We need the piece that carries a swivel castor under the chassis of a 170 kg indoor robot cart. Take the centre of the castor's top plate as datum.

- Below: the castor's plate, 100 × 85 × 3 mm, with four 9 mm holes at 80 × 60 mm.
- Above: the flat underside of an 8 mm mild steel chassis plate, 60 mm over the datum.

In the worst case two castors carry the loaded cart, 1.1 kN each. The wheel's axle lies 78 mm below the datum and trails 25 mm from the swivel axis, in any direction. Running onto a 10 mm sill adds about 0.8 kN of horizontal push at the axle. Castors wear and must come off from below with a hand tool. Indoor use, painted together with the chassis. Quantity: 800 a year.

The job is to fill 60 mm between two flat faces and hold four screws. A slice of S235 box section, 100 × 60 with 8 mm walls and sawn 100 long, does both. It brings its own flat top and bottom, and welds to the steel chassis plate.

The lower wall is tapped M8 right through at 80 × 60, so the castor comes off from below without nuts. The sill push gives 0.8 × 78 = 62 N m, and the trail 1.1 × 25 = 28. Over the 60 mm pitch, 90 N m pulls each of two screws with 0.75 kN, which is light for M8 in 8 mm of steel thread. The screws stand 12 mm from the side walls, so the lower wall hardly bends. The ends stay open, and apart from sawing and tapping there is no machining.

The model, in CadQuery:

```python
"""Castor riser."""

import cadquery as cq

RISER = (100, 100, 60)
RISER_WALL = 8
CASTOR_HOLES = (80, 60)
CASTOR_THREAD = 8  # tapped, cut at the full diameter


def box_tube(length, width, height, wall):
    """Along x, standing on z = 0."""
    bore = (
        cq.Workplane("XY")
        .workplane(offset=wall)
        .box(length, width - 2 * wall, height - 2 * wall, centered=(True, True, False))
        .edges("|X")
        .fillet(0.5 * wall)
    )
    return (
        cq.Workplane("XY")
        .box(length, width, height, centered=(True, True, False))
        .edges("|X")
        .fillet(1.5 * wall)
        .cut(bore)
    )


def make_castor_riser():
    holes = (
        cq.Workplane("XY")
        .rarray(*CASTOR_HOLES, 2, 2)
        .circle(CASTOR_THREAD / 2)
        .extrude(RISER_WALL)
    )
    return box_tube(*RISER, RISER_WALL).cut(holes)


result = make_castor_riser()
```
